Please draw the hour hand for a wall clock with a 636 mm clear face; 3,000 a year.

Take the hand's back face and its axis as datum. It is held by a brass eyelet with a 6.2 mm shank, rolled over on the front, which springs onto the movement's hour tube. That grip is light, an estimated 18 N mm, so the hand must be balanced. For this a steel disc, 15 mm across and 1.2 thick (1.7 g), is glued behind the tail, 75 mm from the axis.

The numerals begin 173 mm from the axis, and the hand should stop short of them. The minute hand reaches 205 mm and has a similar disc whose back passes 3.3 mm in front of your datum. Keep at least 2 mm clear of it. Apart from the eyelet and the hand's own disc, nothing behind the hand stands closer than 5 mm.

It has to read as black from across a lobby, in a traditional pocket-watch shape.

Low weight comes first, because the eyelet holds lightly. The hand is laser cut from 0.8 mm aluminium 5052 and painted dark. At that thickness it stays 2.5 mm behind the minute hand's disc.

It reaches 148 mm from the axis, 25 short of the numerals and 57 shorter than the minute hand, which tells the two apart at a distance. A broad leaf, 31.5 mm across, sits behind the tip and gives the traditional shape. The tip itself is 2 mm wide, which cuts and paints cleanly.

The tail runs back 91.5 mm and ends in a round of about 29 mm, which hides the 15 mm disc. The disc gives 1.7 g x 75 mm, about 125 g mm, and the outline is drawn so that the hand's own imbalance is estimated to match.

The hole is 6.3 mm, 0.1 over the eyelet's shank, in a boss about 34 mm wide.

The part in OpenSCAD (millimetres):

```openscad
// Hour hand.

$fn = 96;

HAND_T = 0.8;
SKIRT_D = 6.2;
HOUR_HAND = [[[148, 0]], [[148, 1]], [[128, 1.7]], [[110, 5.3], [95, 13]], [[81, 15], [71, 6]], [[65, 9]],
             [[51, 4.6], [37, 3]], [[23, 5.5], [11, 13]], [[-5, 16.2], [-18, 4]], [[-43, 4]], [[-50, 9]],
             [[-57, 5], [-64.5, 7.4]], [[-81, 13.9], [-91.5, 0]]];
ARC_STEPS = 48;

// Points of the arc from a through b to c, without a itself.
function arc(a, b, c) =
    let (
        u = b - a,
        v = c - a,
        d = 2 * cross(u, v),
        m = a + [v[1] * (u * u) - u[1] * (v * v), u[0] * (v * v) - v[0] * (u * u)] / d,
        r = norm(a - m),
        start = atan2(a[1] - m[1], a[0] - m[0]),
        end = atan2(c[1] - m[1], c[0] - m[0]),
        sweep = d > 0 ? (end - start + 720) % 360 : -((start - end + 720) % 360)
    )
    [for (i = [1 : ARC_STEPS])
        let (t = start + sweep * i / ARC_STEPS)
        i == ARC_STEPS ? c : m + r * [cos(t), sin(t)]];

// A line from the first point on: one point ends a straight, two are an arc.
function outline(steps) =
    [for (i = [0 : len(steps) - 1])
        let (step = steps[i])
        each (len(step) == 1 ? step : arc(steps[i - 1][len(steps[i - 1]) - 1], step[0], step[1]))];

module hand() {
    half = outline(HOUR_HAND);
    polygon(half);
    mirror([0, 1]) polygon(half);
}

module bore() {
    circle(r = SKIRT_D / 2 + 0.05);
}

linear_extrude(HAND_T)
    difference() {
        hand();
        bore();
    }
```
